A vertical cable tray, 2.8 m tall, stands on the base of a travelling portal and helps to hold up a small landing. This part is its foot.

1. Datum: the tray's axis on the top face of the base.
2. The tray's two sides are channels, 127 mm deep, with their backs facing outward 140 mm apart.
3. The base has two M12 threads, 83.5 mm in front of the axis and 83.5 mm behind it.
4. A round gearbox flange, 250 mm across, lies on the same surface. Its centre is 130 mm to the left and 220 mm behind. Stay at least 3 mm clear of it.
5. With a person on the landing, about 2 kN presses down. The tray must be removable from the base.
6. Yearly need: 30.

The load is light and passes straight down through the channels, so the foot mainly has to join them to two screws. A flat S235 plate, 7.94 mm thick, does this.

It is 160 mm wide, 10 mm more than the channels on each side, which leaves a ledge for the welds. It is 207 mm long, so the 13.5 mm screw holes lie outside the channels. An M12 head then clears the channel by 11 mm, and a key can reach it from above.

The rear left corner comes close to the gearbox. Left square, it would be 126.8 mm from the flange's centre, only 1.8 mm clear. A 6 mm chamfer opens that to about 4 mm. All four corners get the same chamfer, so the plate can be welded on either way round.

CAD program (OpenSCAD, mm):

```openscad
// Tray foot.

$fn = 96;
eps = 0.01;

T8 = 7.94;
CLEAR_M12 = 13.5;  // ISO 273
TRAY_W = 140;
TRAY_D = 127;
TRAY_SCREWS = [for (side = [-1, 1]) [0, side * (TRAY_D + 40) / 2]];


// Round holes through a plate of thickness t.
module rounds(points, d, t) {
    for (p = points)
        translate([p[0], p[1], -eps])
            cylinder(d = d, h = t + 2 * eps);
}


// A rectangle of plate or flat bar that lies on z = 0.
module plate(w, h, t, corner = 0) {
    linear_extrude(height = t)
        hull() {
            square([w - 2 * corner, h], center = true);
            square([w, h - 2 * corner], center = true);
        }
}


difference() {
    plate(TRAY_W + 20, TRAY_D + 80, T8, corner = 6);
    rounds(TRAY_SCREWS, CLEAR_M12, T8);
}
```
